We need 40 a year of the post that locks a mask aligner's scanning slide. Turned by a small handle, it pushes down on a leaf spring of 17-4PH.

Heights are from the spring's top face at rest, on the post's axis. The stage floor has an M6 thread from 0.5 to 7.5, and its boss ends at 7.5. Above it the housing has a hole of 8.2 from 8.0 to 13.5. The opening in which the handle swings has its ceiling at 61.5. The handle is a rod with an M5 end. It sits at 56.5, reaches 22.5 from the axis, and should point roughly at the operator when the tip touches the spring. From the operator's side it can turn about 150° clockwise, seen from above, before it meets the housing's wall.

The slide is locked at 133 N on the spring, after about 0.35 mm. The spring must never be bent by more than 1 mm. Fingers only, in a clean room wiped with isopropanol.

A screw with a long shank does the job: M6 below, 8 mm above, 60.5 long, which leaves 1 mm under the ceiling. The step between the two is the safety stop. It lies 8.5 above the tip, and the boss ends at 7.5, so it seats after exactly 1 mm. A 1.6 mm relief lets the thread end before the step, so the step can lie flat.

Locking takes about 0.2 × 133 × 6 = 160 N mm, or 7 N at the handle's end. The 8.2 hole steadies the shank against that side pull.

Where the thread starts is left to chance. An M5 cross hole drilled beforehand could leave the handle up to a quarter turn off, even in the end nearer the operator. Locking takes 0.35 mm, or 126° at 1 mm a turn, so a handle that starts more than about 25° clockwise of the operator would meet the housing's wall before the slide is locked. The post is therefore first screwed into its own stage floor until the tip touches the spring, and marked where it faces the operator. Only then is the cross hole drilled there and tapped right through.

It is turned from 17-4PH bar that is sold aged: thread and tip are hard enough without later treatment, and there is no coating to wear off. The spring is of the same steel, and the two can gall if the tip turns on it dry, so tip and thread get a trace of PFPE grease, which isopropanol doesn't dissolve.

The part in FreeCAD (millimetres):

```python
"""Lock post. Clamps the X scan: its tip bends the lock strip, and its shoulder seats before the strip is overstrained."""

import FreeCAD as App
import Part
from FreeCAD import Vector

RELIEF = {5: 1.3, 6: 1.6, 12: 2.5, 22: 1.5, 25.4: 1.6}  # width of the groove in which a thread ends

FLOOR_Z = 137
FLOOR_LAND = 10
LOCK_POST_D = 8
LOCK_HANDLE_Z = 196
LOCK_BED = 2.5
LOCK_BEND = 1
LOCK_EYE = LOCK_HANDLE_Z - FLOOR_Z - LOCK_BED
LOCK_SHOULDER = FLOOR_LAND - LOCK_BED + LOCK_BEND


def turned(profile):
    """Revolves corners (r, z) about z."""
    points = [Vector(r, 0, z) for r, z in profile]
    face = Part.Face(Part.makePolygon(points + points[:1]))
    return face.revolve(Vector(0, 0, 0), Vector(0, 0, 1), 360)


shank, neck = LOCK_POST_D / 2, LOCK_SHOULDER - RELIEF[6]
post = turned([(0, 0), (2.3, 0), (3, 0.7), (3, neck), (2.3, neck), (2.3, LOCK_SHOULDER), (shank, LOCK_SHOULDER), (shank, LOCK_EYE + 3.5), (shank - 0.5, LOCK_EYE + 4), (0, LOCK_EYE + 4)])
# The handle's cross hole, drilled where the post faces the operator once the tip touches
eye = Part.makeCylinder(5 / 2, LOCK_POST_D + 2, Vector(-shank - 1, 0, LOCK_EYE), Vector(1, 0, 0))
post = post.cut(eye)

result = post
Part.show(result)
```
